- Carries the autopilot board and its cover in a foam well in a drone's body.
- Datum, mm: foam floor, under the middle of the board; y aft, z up.
- Board: 36 square, 1.6 thick, four holes on a 30.5 square, 2.2 mm tapping screws 6.5 long.
- The motor's plug, 13.2 wide and 5.2 high, must slide fore and aft under the fitted board on the centre line.
- Cover: its underside is 18 above the floor at its two screws, (±16, 21.5), and slopes down aft by 2°. Same screws.
- Well: 38 wide, from y -24.5 to 24.5.
- Landing shocks of 10 g. One per aircraft, 300 a year.

Foam holds no screw, so the tray gives six threads a firm base and spreads them over a glued frame. PA12 powder printing forms the slim bosses and posts in one piece, and tapping screws cut their own thread in 1.8 mm holes.

The plug sets the height. The frame is 1.2 mm thick and the bosses 7 mm high, which leaves 5.8 mm under the board for a plug of 5.2 mm. The bosses are 5 mm across on the 30.5 mm square, so the lane between them is 25.5 mm wide.

The frame is 37 mm wide and has a 23 mm square window, which saves material where nothing is carried. Behind the board it runs on to y 24.3 and carries two 4.6 mm posts for the cover. The posts lean by the cover's 2°, so it lies flat on them.

The model, in CadQuery:

```python
"""Autopilot tray. Frame with four bosses for the board and two posts for the cover."""

import cadquery as cq

ROOT_LE = (68.5, 29)
ROOT_TE = (324.5, 20.3)
AVIONICS_FLOOR = 8.5
AVIONICS_COVER_Y = (171, 232)
AVIONICS_COVER_LIFT = 2.5
POST_X, POST_Y, POST_D = 16, 216.5, 4.6      # the cover's screws
PILOT_D = 1.8
BOSS_D = 5
PILOT_Y, PILOT_SIZE, PILOT_PITCH, PILOT_BOSS, PILOT_TRAY_T = 195, 36, 30.5, 7, 1.2
SIDES = (1, -1)                              # left, right
SPLIT_NORMAL = (0, ROOT_LE[1] - ROOT_TE[1], ROOT_TE[0] - ROOT_LE[0])
POSTS = [(s * POST_X, POST_Y - AVIONICS_COVER_Y[0]) for s in SIDES]          # on the avionics cover
PILOT_HOLES = [(i * PILOT_PITCH / 2, j * PILOT_PITCH / 2) for i in SIDES for j in SIDES]


def mix(a, b, share):
    return a + (b - a) * share


def split_z(y):
    """Height of the plane between the body shells."""
    return mix(ROOT_LE[1], ROOT_TE[1], (y - ROOT_LE[0]) / (ROOT_TE[0] - ROOT_LE[0]))


cover = cq.Workplane(
    cq.Plane(
        origin=(0, AVIONICS_COVER_Y[0] - PILOT_Y, split_z(AVIONICS_COVER_Y[0]) - AVIONICS_FLOOR),
        xDir=(1, 0, 0),
        normal=SPLIT_NORMAL,
    )
).workplane(offset=AVIONICS_COVER_LIFT)

front = -(PILOT_SIZE + 1) / 2
back = POST_Y - PILOT_Y + POST_D / 2 + 0.5
window = (
    cq.Workplane("XY")
    .rect(PILOT_SIZE - 13, PILOT_SIZE - 13)
    .extrude(PILOT_TRAY_T)
    .edges("|Z").fillet(3)
)

tray = (
    cq.Workplane("XY")
    .moveTo(0, (front + back) / 2)
    .rect(PILOT_SIZE + 1, back - front)
    .extrude(PILOT_TRAY_T)
    .edges("|Z and <Y").fillet(3)
    .edges("|Z and >Y").fillet(2)
    .cut(window)
    .pushPoints(PILOT_HOLES)
    .circle(BOSS_D / 2)
    .extrude(PILOT_BOSS)
    .pushPoints(PILOT_HOLES)
    .circle(PILOT_D / 2)
    .cutThruAll()
)

post_height = split_z(POST_Y) + AVIONICS_COVER_LIFT - AVIONICS_FLOOR - PILOT_TRAY_T / 2
posts = cover.pushPoints(POSTS).circle(POST_D / 2).extrude(-post_height)
post_holes = cover.pushPoints(POSTS).circle(PILOT_D / 2).extrude(-7.5)

result = tray.union(posts).cut(post_holes)
```
